When the dirty-water tank of a floor scrubbing robot is full, a hollow ball, 60 mm across and 16 g, floats up in a cage and shuts the blower's intake. This part is the bottom of that cage.
- The ball rests on it while the tank is not full, and must not drop through or touch the filter below.
- Water has to rise into the cage, and drain out of it again.
- Four upright rods, 3 mm thick, stand on its top face, on a circle of 67.6 mm.
- The cage is lowered through a 73 mm opening in the tank's top.
- A foam sock with a 70 mm bore is stretched over the cage from below, and pulled off for rinsing.
- Always damp, with detergent.
- 300 a year.

A plain ring does all of this. It is laser cut from stainless 304, which needs no coating in the damp tank and can be welded to the rods, and it is tumbled so that no burr cuts the foam.

The outside is 71 mm. That just covers the rods, whose outer sides lie on 70.6 mm, passes the 73 mm opening with 1 mm all round, and stretches the sock's 70 mm bore enough to hold it.

The hole in the middle is 20 mm. The ball settles into it by 30 − √(30² − 10²) = 1.7 mm, so it stays centred but doesn't reach through the 3 mm thickness to the filter. Water enters and leaves between the rods, and the last of it through the hole once the ball lifts or rocks.

The model, in build123d:

```python
"""Cage floor."""

from build123d import *

CAGE_D = 71
UP = (Align.CENTER, Align.CENTER, Align.MIN)
CUT = Mode.SUBTRACT


def rod(d, z0, z1, points=((0, 0),), mode=Mode.ADD, on=Location()):
    """Round bosses, or holes, from z0 to z1."""
    with Locations(*[on * Pos(x, y, z0) for x, y in points]):
        Cylinder(d / 2, z1 - z0, align=UP, mode=mode)


def holes(d, z0, z1, points=((0, 0),), on=Location()):
    rod(d, z0, z1, points, CUT, on)


CAGE_FLANGE = 3
CAGE_DRAIN = 20
d = CAGE_D
bore = CAGE_DRAIN
length = CAGE_FLANGE

with BuildPart() as part:
    rod(d, 0, length)
    holes(bore, 0, length)

result = part.part
```
